Design the face to which customers bolt tools at the end of a robot arm. It also closes the wrist and carries a circuit board inside. Datum: the tool face is z = 0, and the wrist lies toward +z.

- Tool side: ISO 9409-1-50-4-M6. Four M6 on a 50 circle at 45°, a 6 H7 pin hole at 180°, a 31.5 H7 recess, a 63 h8 rim.
- Wrist housing: end face at z = 11.2, bore Ø65 H7, six M3 threads evenly spaced on a 74 circle from 0°, a slip hole for a 3 mm pin at 90° on a 75 circle.
- A light ring of Ø85 outside, round the housing's end, stands on your part.
- Board: Ø62, underside at z = 17.2 on 3 mm spacers; three M3 on a 42 circle at 90°, 200° and 325°, and an M3 post at x = 0, y = −6.5.

Tools weigh up to 4 kg; a braked shock reaches 70 N m. IP54. 1,000 a year.

Tool position depends on face, rim, recess and pin hole agreeing, so I turn the part from 6061-T6 bar and finish the whole tool side in one set-up. 

The disc is 14.2 thick in all. A Ø63 rim stands 5.2 proud, an Ø85 plate 6 thick seats on the housing and carries the light ring, and a Ø65 pilot 3 high centres it.

Six M3 heads sink 3 mm into the plate, clear of the tool. A 70 N m shock is 1.9 kN at their 37 mm radius, shared by six screws and the 3 mm pin, which also clocks the face.

For IP54 no tool hole goes through: the M6 holes stop at 9.5 and the pin hole at 7. An O-ring groove, 2 wide and 1.25 deep, runs round the pilot's foot.

The board's holes are 7 deep and pass the M6 holes with 1.1 mm or more between. Over the recess only 8.2 mm of metal remains, so the post's hole stops at 5.3.

The part in FreeCAD (millimetres):

```python
"""Tool flange. The tool face lies at z = -113.2 here, so add 113.2 for the brief's z; the wrist lies toward +z in both."""

import math
import FreeCAD as App
import Part
from FreeCAD import Vector

FLANGE_FACE = -113.2
CLEARANCE = {2.5: 2.9, 3: 3.4, 4: 4.5, 5: 5.5, 6: 6.6, 8: 9, 10: 11}
CLOSE_PLAY = 0.02
LEAD_IN = 0.5
DOWEL_PRESS = 0.03
SEAL_DEPTH = 1.25
SEAL_WIDTH = 2


class SMALL_SEAM:
    d, bore = 85, 65


END_BOTTOM = -102
FLANGE_RIM = -108
FLANGE_PAD = -99
END_CIRCLE, END_SCREWS, FLANGE_PIN, FLANGE_PIN_ANGLE, FLANGE_PIN_REACH = 74, 6, (3, 6), 90, 2
TOOL_D, TOOL_CIRCLE, TOOL_RECESS, TOOL_RECESS_DEPTH, TOOL_THREAD, TOOL_PIN = 63, 50, 31.5, 6, 6, 6  # ISO 9409-1-50-4-M6
TOOL_BOARD_CIRCLE = 42
TOOL_BOARD_ANGLES = (90, 200, 325)
TIE_POST_AT = (0, -6.5)
TIE_POST_THREAD = 5.3
UP = Vector(0, 0, 1)
DOWN = Vector(0, 0, -1)


def polar(d, angles):
    return [(d / 2 * math.cos(math.radians(a)), d / 2 * math.sin(math.radians(a))) for a in angles]


def spaced(count, start=0):
    return [start + 360 * k / count for k in range(count)]


def level(points, z):
    return [Vector(x, y, z) for x, y in points]


def chamfered(profile):
    """Corners (diameter, z, chamfer) as plain corners (diameter, z)."""
    corners = []
    for k, (d, z, *cut) in enumerate(profile):
        if not cut:
            corners.append((d, z))
        for other in (profile[k - 1], profile[(k + 1) % len(profile)]) if cut else ():
            share = cut[0] / math.hypot((other[0] - d) / 2, other[1] - z)
            corners.append((d + (other[0] - d) * share, z + (other[1] - z) * share))
    return corners


def turned(profile):
    """Revolves a profile of (diameter, z) about z."""
    corners = [Vector(-d / 2, 0, z) for d, z in chamfered(profile)]
    half = Part.Face(Part.makePolygon(corners + corners[:1]))
    return half.revolve(Vector(0, 0, 0), UP, 360)


def ring(d, bore, z0, z1):
    return turned([(bore, z0), (d, z0), (d, z1), (bore, z1)])


def holes(places, d, depth, direction=DOWN):
    """Flat-bottomed holes that go in from each place along the direction."""
    return [Part.makeCylinder(d / 2, depth, p, direction) for p in places]


def drilled_holes(places, d, depth):
    """Blind holes that end in the drill's point."""
    points = [Part.makeCone(d / 2, 0, 0.3 * d, p + DOWN * depth, DOWN) for p in places]
    return holes(places, d, depth) + points


FLANGE_PILOT, FLANGE_KEY = SMALL_SEAM.bore - CLOSE_PLAY, level(polar(END_CIRCLE + 1, [FLANGE_PIN_ANGLE]), END_BOTTOM)[0]
TOOL_FLANGE_PROFILE = [(0, FLANGE_FACE + TOOL_RECESS_DEPTH), (TOOL_RECESS, FLANGE_FACE + TOOL_RECESS_DEPTH), (TOOL_RECESS, FLANGE_FACE, LEAD_IN), (TOOL_D, FLANGE_FACE, LEAD_IN),
                       (TOOL_D, FLANGE_RIM), (SMALL_SEAM.d, FLANGE_RIM, 2), (SMALL_SEAM.d, END_BOTTOM), (FLANGE_PILOT, END_BOTTOM), (FLANGE_PILOT, FLANGE_PAD, 0.3), (0, FLANGE_PAD)]

part = turned(TOOL_FLANGE_PROFILE)
part = part.cut(ring(FLANGE_PILOT + 2 * SEAL_WIDTH, FLANGE_PILOT, END_BOTTOM - SEAL_DEPTH, END_BOTTOM))

cuts = drilled_holes([FLANGE_KEY], FLANGE_PIN[0] - DOWEL_PRESS, FLANGE_PIN[1] - FLANGE_PIN_REACH)
cuts += holes(level(polar(TOOL_CIRCLE, spaced(4, 45)), FLANGE_FACE), TOOL_THREAD, 9.5, UP)
cuts += holes(level(polar(TOOL_CIRCLE, [180]), FLANGE_FACE), TOOL_PIN, 7, UP)
rim_screws = level(polar(END_CIRCLE, spaced(END_SCREWS)), FLANGE_RIM)
cuts += holes(rim_screws, CLEARANCE[3], END_BOTTOM - FLANGE_RIM, UP)
cuts += holes(rim_screws, 6, 3, UP)
cuts += holes(level(polar(TOOL_BOARD_CIRCLE, TOOL_BOARD_ANGLES), FLANGE_PAD), 3, 7)
cuts += holes(level([TIE_POST_AT], FLANGE_PAD), 3, TIE_POST_THREAD)
for tool in cuts:
    part = part.cut(tool)

result = part.removeSplitter()
Part.show(result)
```
